Four posts hold a scanner's platform above the electronics of a small drone. They stand on a 90 × 96 mm rectangle between two flat 1.5 mm plates, and an 8 mm M3 screw comes through each plate. What stands between the plates is up to 45 mm high, and its leads need about 10 mm more to bend over. The platform and scanner weigh about 220 g together, and a landing can shake them at 5 g in any direction. Mass counts, the air is damp, and forty posts are needed a year.

The length follows from what stands below: 45 mm of electronics and 10 mm for the leads make 55 mm.

Sideways, 0.22 × 49 = 11 N is shared by four posts. With both ends held, each sees 2.7 × 27.5 = 74 N·mm. At the threaded end, a 5 mm post has a section modulus of 10.7 mm³, so the stress is 7 MPa, far below what 6061-T6 bears. The diameter is set by the thread instead: 5 mm leaves 1 mm of wall round an M3.

The post is turned from round bar, faced to length and tapped at both ends, with 0.3 mm chamfers. Threads are 8 mm deep, and the screws use 6.5 mm of them. Black anodising keeps the damp off.

The model, in CadQuery:

```python
"""Deck post."""

import math
import cadquery as cq

M3 = 3
M3_CORE = 2.5
LEAD_IN = 0.3
DECK_POST_D = 5
POST_THREAD = 8
POST_DRILL = 10
DECK_POST_L = 55
d = DECK_POST_D
length = DECK_POST_L

point = M3_CORE / 2 / math.tan(math.radians(59))
bore = (
    cq.Workplane("XZ")
    .polyline([
        (0, 0),
        (M3 / 2, 0),
        (M3 / 2, POST_THREAD),
        (M3_CORE / 2, POST_THREAD),
        (M3_CORE / 2, POST_DRILL),
        (0, POST_DRILL + point),
    ])
    .close()
    .revolve(360, (0, 0, 0), (0, 1, 0))
)
post = (
    cq.Workplane("XY")
    .circle(d / 2)
    .extrude(length)
    .faces("<Z or >Z")
    .edges()
    .chamfer(LEAD_IN)
    .cut(bore)
    .cut(bore.mirror("XY", (0, 0, length / 2)))
)

result = post
```
